- Body of the moving carriage in a covered linear stage, 180 a year. Sizes are in mm from the base's underside and the carriage's centre.
- Four ball blocks, 45.4 × 27, tops 42 up, at ±70 along, ±37.5 across, M3 on 20 × 20. The + side is the reference.
- Cover: inner top 55 up, inner sides ±56.5, outer ±62.5. Side slots are open from 33 to 43 up.
- Saddle outside: seats 55 up, ±67.5 across; M4 at 0, ±50 along, 4 mm dowels at −25. It may carry a bridge with its mass about 170 up.
- Coil bar below: M4 at ±10, ±38 along, +22.5 across; 98 N.
- Read head bracket below: M3 at 71, 93 along, 16.5 across, adjustable.
- Ø10 dampers at ±7 across, 37 up, pass beneath from both ends. They must be met 57 from the centre, with 3.3 kN.
- End plates: 102 from the centre at full stop.
- On top: a 50 × 36 board, M2.5 on 43 × 29 about −25 along, −4 across; two leads leave at +25 along, + side.
- Leads from below: motor at +20 along, +22.5 across, in a Ø7 bush; thermistor at 0, +20.5; Hall board at −80, +19; read head at +82, +21.
- Earth: the motor leads carry up to 330 V. M3 terminal on top at +52 along, +8 across; the saddle is earthed through its M4 screws.

The load must get out from under the cover through slots only 10 mm high. The wings are therefore 8 mm thick with 1 mm free above and below, and rise outside to the saddle. In a full stop each wing passes up to half of 3.3 kN. Beside the 16 mm channel for the leads that is 1,650 / (96 × 8) = 2 MPa in shear. Bending is far greater: the bridge's mass lies 132 mm above the wings' middle and tips the saddle with 1,650 × 132 = 218,000 Nmm a wing. The 96 mm of wing that remain have a second moment of 105,000 mm³ as a line, and their far end is 60 mm from its centre, so that end takes 218,000 × 60 / 105,000 = 125 N/mm. Over the 12 mm from body to seat this gives 6 × 125 × 12 / 8² = 141 MPa, about half the 276 MPa at which 6061-T6 yields. The wings hold.

Body and wings are milled in one piece from 6061-T6 and anodised, so no joint lies between block seats and saddle seats. The threads are masked for anodising, as the saddle is earthed through its screws. The body is 200 mm long and ends 2 mm short of the end plates.

Beneath it, a keel 114 mm long meets the dampers. They pass under 1 mm recesses in the body, so the stops add no length.

A well 9 mm deep holds board and leads below the cover and saves moving mass. The bracket's M3 screws stand in 4.5 mm holes, which lets the read head be set.

CAD program (build123d, mm):

```python
"""Carriage body. Runs under the cover on four blocks; its wings rise outside it to the saddle"""

from functools import cache
from build123d import *

CUTTER_R = 3.5
DOWEL_FIT = 0.02  # a dowel's hole is reamed so much under its size in one piece, and over it in the other
TRAVEL = 400
OVERTRAVEL = 1
DAMPER_STROKE = 8
BASE_L = 622
BASE_W = 125
END, SIDE = BASE_L / 2, BASE_W / 2
LEDGE_Z = 29
SHOULDER_RELIEF = 0.3
END_PLATE_T = 12
DAMPER_L = 50
DAMPER_HEAD_L = 7
DAMPER_TIP = END + END_PLATE_T - DAMPER_L - DAMPER_STROKE - DAMPER_HEAD_L
BLOCK_W = 27
BLOCK_H = 13
BLOCK_HOLES = 20
BLOCK_X, RAIL_Y = 70, 37.5
POLE_PITCH = 15
COILS = 6
COIL_PITCH = POLE_PITCH * 4 / 3
BAR_Y = (17.5, 27.5)
BAR_MID_Y = sum(BAR_Y) / 2
BAR_SCREW_X = (-38, -10, 10, 38)
BAR_LEAD_X = COIL_PITCH
SLEEVE_D = 7
THERMISTOR_Y = 20.5
HALL_X = -(COILS - 1) / 2 * COIL_PITCH - 2 * POLE_PITCH  # middle of the Hall board below, whose lead rises through a window
JUNCTION_X, JUNCTION_Y, JUNCTION_HOLES = -25, -4, (43, 29)
BOSS_D = 6
BOSS_H = 2
HEAD_X = 82
BRACKET_SCREW_Y = 16.5
BRACKET_SCREW_PITCH = 22
SADDLE_L = 200
SADDLE_W = 165
RISER_SCREW_X = (-50, 0, 50)
RISER_Y = 67.5
BODY_W, BODY_Z, BODY_TOP = 111, LEDGE_Z + BLOCK_H, 54
BLOCK_SCREW_SEAT = 47
WING_Z, RIB_L, RIB_Y = (34, BODY_Z), 83, 44.5  # the wings pass under the cover's edges
RISER_L, RISER_T, RISER_TOP, RISER_DOWEL_X = 112, 8, 55, -25
WELL_L, WELL_W, WELL_Z = 194, 46.5, 45  # for the junction board and the leads
BAY_L, BAY_Y = 92, 44
KEEL_L, KEEL_W = 2 * (DAMPER_TIP - OVERTRAVEL) - TRAVEL, 28  # its ends meet the dampers
DAMPER_WAY_W, DAMPER_WAY_H, DAMPER_WAY_R = 26, 1, 6.5
CHANNEL_X, CHANNEL_W, CHANNEL_Y, CHANNEL_Z = 25, 16, 45.5, 35
HALL_WINDOW, HALL_WINDOW_Y = (16, 12), 17
HEAD_WINDOW_L, HEAD_WINDOW_Y = 12, (6, 23)
EARTH_AT = (52, 8)
P_CLIP_REACH = 7
FEEDBACK_CLIP, ENCODER_CLIP = (0, 33), (45, JUNCTION_Y)
DUCT_SCREW_Y = 40.5
PITCH = {2.5: 0.45, 3: 0.5, 4: 0.7, 5: 0.8, 6: 1, 10: 1, 12: 1, 17: 1}
CLEAR = {2.5: 2.7, 3: 3.4, 4: 4.5, 5: 5.5, 6: 6.6}
COUNTERBORE = {3: 6.5, 4: 8, 5: 10, 6: 11}
BOTH = (-1, 1)
UP = (0, 0, 1)


def span(size, middle=0):
    return middle - size / 2, middle + size / 2


def facing(way, points):
    """Places at the points, with their z along way."""
    return [Location(Plane(p, z_dir=way)) for p in points]


def slab(x, y, z, mode=Mode.ADD):
    with Locations((sum(x) / 2, sum(y) / 2, sum(z) / 2)):
        Box(abs(x[1] - x[0]), abs(y[1] - y[0]), abs(z[1] - z[0]), mode=mode)


def pad(plane, u, v, w, radius, mode=Mode.ADD):
    """A rectangle u by v with round corners on the plane, extruded from w[0] to w[1]."""
    with BuildSketch(plane.offset(w[0])) as outline:
        with Locations((sum(u) / 2, sum(v) / 2)):
            RectangleRounded(u[1] - u[0], v[1] - v[0], radius)
    extrude(outline.sketch, amount=w[1] - w[0], dir=plane.z_dir, mode=mode)


def pocket(plane, u, v, w, radius=CUTTER_R):
    pad(plane, u, v, w, radius, Mode.SUBTRACT)


def profile(plane, corners, w, mode=Mode.ADD):
    """An outline of (u, v) or (u, v, radius) corners on the plane, extruded from w[0] to w[1]."""
    with BuildSketch(plane.offset(w[0])) as outline:
        Polygon(*[c[:2] for c in corners], align=None)
        for u, v, radius in (c for c in corners if len(c) == 3):
            fillet(outline.vertices().sort_by_distance((u, v, 0))[0], radius)
    extrude(outline.sketch, amount=w[1] - w[0], dir=plane.z_dir, mode=mode)


def symmetric(half):
    return [*half, *[(-c[0], *c[1:]) for c in reversed(half)]]


@cache
def turned(*outline):
    """A solid of (radius, z) corners about z."""
    with BuildPart() as part:
        with BuildSketch(Plane.XZ):
            Polygon((0, outline[0][1]), *[c for c in outline if c[0]], (0, outline[-1][1]), align=None)
        revolve(axis=Axis.Z)
    return part.part


def bore(face, points, *outline, mode=Mode.SUBTRACT):
    shape = turned(*outline)
    with Locations(*facing(face, points)):
        add(shape, mode=mode)


def boss(face, points, d, height):
    bore(face, points, (d / 2, 0), (d / 2, height), mode=Mode.ADD)


def drill(face, points, d, depth, blind=False):
    """Holes in the face that looks along `face`; a blind one ends in the drill's point."""
    bore(face, points, (d / 2, 0), (d / 2, -depth), (0, -depth - 0.3 * d * blind))


def tap(face, points, d, depth):
    """Blind threads, drilled three pitches deeper."""
    core, drilled = (d - PITCH[d]) / 2, depth + 3 * PITCH[d]
    bore(face, points, (d / 2, 0), (d / 2, -depth), (core, -depth), (core, -drilled), (0, -drilled - 0.6 * core))


def counterbore(face, points, d, sink, depth):
    bore(face, points, (COUNTERBORE[d] / 2, 0), (COUNTERBORE[d] / 2, -sink), (CLEAR[d] / 2, -sink), (CLEAR[d] / 2, -depth))


BLOCKS = [(e * BLOCK_X, s * RAIL_Y) for s in BOTH for e in BOTH]
BLOCK_TAPS = [(x, y) for x in span(BLOCK_HOLES) for y in span(BLOCK_HOLES)]
BLOCK_SCREWS = [(x + dx, y + dy) for x, y in BLOCKS for dx, dy in BLOCK_TAPS]
RISER_SCREWS = [(x, s * RISER_Y) for s in BOTH for x in RISER_SCREW_X]
BRACKET_SCREWS = [(x, BRACKET_SCREW_Y) for x in span(BRACKET_SCREW_PITCH, HEAD_X)]
P_CLIP_SCREWS = [(x, y - s * P_CLIP_REACH) for s, (x, y) in zip(BOTH, (FEEDBACK_CLIP, ENCODER_CLIP))]
DUCT_SCREW = (CHANNEL_X, DUCT_SCREW_Y)

inner, outer = span(RISER_T, RISER_Y)
with BuildPart() as part:
    slab(span(SADDLE_L), span(BODY_W), (BODY_Z, BODY_TOP))
    for s, relief in ((-1, SHOULDER_RELIEF), (1, 0)):  # only the reference rail's blocks lie against their shoulder
        shoulder_y, side_y = s * (RAIL_Y + BLOCK_W / 2 + relief), s * BODY_W / 2
        profile(Plane.XY, symmetric([(RIB_L / 2, s * RIB_Y), (RIB_L / 2, shoulder_y, CUTTER_R), (SADDLE_L / 2, shoulder_y), (SADDLE_L / 2, side_y),
                                     (RISER_L / 2, side_y, CUTTER_R), (RISER_L / 2, s * outer)]), WING_Z)
        slab(span(RISER_L), (s * inner, s * outer), (WING_Z[1], RISER_TOP))
    slab(span(KEEL_L), span(KEEL_W), WING_Z)
    for e in BOTH:  # the dampers pass under its ends
        pocket(Plane.XY, sorted((e * (KEEL_L / 2 + 1), e * SADDLE_L)), span(DAMPER_WAY_W), (BODY_Z, BODY_Z + DAMPER_WAY_H), DAMPER_WAY_R)
    # Well for the junction board, and the leads' channel out through the wing
    x, y, r = WELL_L / 2, WELL_W / 2, CUTTER_R
    left, right = span(CHANNEL_W, CHANNEL_X)
    profile(Plane.XY, [(-x, -y, r), (x, -y, r), (x, y, r), (BAY_L / 2, y), (BAY_L / 2, BAY_Y, r), (right, BAY_Y), (right, SIDE), (left, SIDE),
                       (left, BAY_Y), (-BAY_L / 2, BAY_Y, r), (-BAY_L / 2, y), (-x, y, r)], (WELL_Z, BODY_TOP), Mode.SUBTRACT)
    pocket(Plane.XY, (left, right), (CHANNEL_Y, SADDLE_W / 2), (CHANNEL_Z, RISER_TOP))
    pocket(Plane.XY, span(HALL_WINDOW[0], HALL_X), span(HALL_WINDOW[1], HALL_WINDOW_Y), (BODY_Z, WELL_Z))
    pocket(Plane.XY, span(HEAD_WINDOW_L, HEAD_X), HEAD_WINDOW_Y, (BODY_Z, WELL_Z))
    # The board stands on two tongues of the wall and two bosses
    near, far = span(JUNCTION_HOLES[1], JUNCTION_Y)
    tongue = symmetric([(BOSS_D + r, -y - 1), (BOSS_D + r, -y), (BOSS_D / 2, -y, r), (BOSS_D / 2, near + BOSS_D / 2, 2.5)])
    for screw_x in span(JUNCTION_HOLES[0], JUNCTION_X):
        profile(Plane((screw_x, 0, WELL_Z)), tongue, (0, BOSS_H))
        boss(UP, [(screw_x, far, WELL_Z)], BOSS_D, BOSS_H)
        drill(UP, [(screw_x, near, WELL_Z + BOSS_H)], 2.5, WELL_Z + BOSS_H - BODY_Z)
        tap(UP, [(screw_x, far, WELL_Z + BOSS_H)], 2.5, 6)
    counterbore(UP, [(*p, BODY_TOP) for p in BLOCK_SCREWS], 3, BODY_TOP - BLOCK_SCREW_SEAT, BODY_TOP - BODY_Z)
    floor = WELL_Z - BODY_Z
    drill(UP, [(0, THERMISTOR_Y, WELL_Z), *[(x, BAR_MID_Y, WELL_Z) for x in BAR_SCREW_X]], CLEAR[4], floor)
    drill(UP, [(BAR_LEAD_X, BAR_MID_Y, WELL_Z)], SLEEVE_D + 1, floor)
    drill(UP, [(*p, WELL_Z) for p in BRACKET_SCREWS], CLEAR[4], floor)  # oversize, to set the read head's gap and yaw
    drill(UP, [(*p, WELL_Z) for p in (DUCT_SCREW, P_CLIP_SCREWS[0])], 3, floor)
    tap(UP, [(*p, WELL_Z) for p in (EARTH_AT, P_CLIP_SCREWS[1])], 3, 6)
    tap(UP, [(*p, RISER_TOP) for p in RISER_SCREWS], 4, 11.5)
    drill(UP, [(RISER_DOWEL_X, s * RISER_Y, RISER_TOP) for s in BOTH], 4 - DOWEL_FIT, 9, blind=True)

result = part.part
```
